Seal the lid of a sheet steel terminal box on a lathe loader against coolant mist. The box is 260 × 300 mm outside, with a flat rim turned inward 22 mm all round and 3.5 mm bend radii outside. Six M4 screws hold the lid. From the middle of the box they stand at x = −110, 0 and 110 mm and y = ±137 mm, each in a spacer ring of 8 mm diameter that keeps lid and rim 2 mm apart. The lid is taken off now and then for wiring. The need is 150 a year.

With a fixed gap of 2 mm, the seal has to be thicker and soft. Closed-cell foam of 3 mm is squeezed by a third when the spacers meet the lid, however hard the screws are tightened, and its closed cells don't soak up coolant.

The gasket is one frame without joints, 252 × 292 mm. It starts 4 mm inside the box's edge, where the rim's bend has become flat. Its band is 17 mm wide and ends 1 mm short of the rim's inner edge, so it rests on steel everywhere.

Six 8 mm holes fit round the spacers. At the middle screws, 5 mm of foam remains outside the hole and 4 mm inside, so the seal runs unbroken past both sides. At 150 a year the frame is laser-cut from sheet, which needs no cutting die.

The part in build123d (millimetres):

```python
"""Lid gasket."""

from functools import cache
from build123d import *

UP = (0, 0, 1)
UNDER = (Align.CENTER, Align.CENTER, Align.MAX)
CUT = Mode.SUBTRACT
BOX_W = 260
BOX_H = 300
GASKET_T = 3
GASKET_W = 17
LID_SPACER_D = 8


def facing(origin, z, x=None):
    return Plane(origin=origin, x_dir=x, z_dir=z).location


def spots(way, xs, ys, zs):
    """A place that faces `way` at each x, y and z; each is a number or several."""
    xs, ys, zs = ([v] if isinstance(v, (int, float)) else list(v) for v in (xs, ys, zs))
    return [facing((x, y, z), way) for x in xs for y in ys for z in zs]


def pair(pitch, middle=0):
    return middle - pitch / 2, middle + pitch / 2


def spaced(count, pitch):
    return [(k - (count - 1) / 2) * pitch for k in range(count)]


LID_HOLES = (spaced(3, BOX_W / 2 - 20), pair(BOX_H - 26))


def drilled(places, d, depth, point=False):
    """Holes down from each place; a blind one ends in the drill's point."""
    with Locations(*places):
        Cylinder(d / 2, depth, align=UNDER, mode=CUT)
        if point:
            with Locations((0, 0, -depth)):
                Cone(0, d / 2, 0.3 * d, align=UNDER, mode=CUT)


@cache
def make_lid_gasket():
    width, height = BOX_W - 8, BOX_H - 8
    with BuildPart() as gasket:
        with BuildSketch():
            RectangleRounded(width, height, 3)
            RectangleRounded(width - 2 * GASKET_W, height - 2 * GASKET_W, 3, mode=CUT)
        extrude(amount=GASKET_T)
        drilled(spots(UP, *LID_HOLES, GASKET_T), LID_SPACER_D, GASKET_T)
    return gasket.part


result = make_lid_gasket()
```
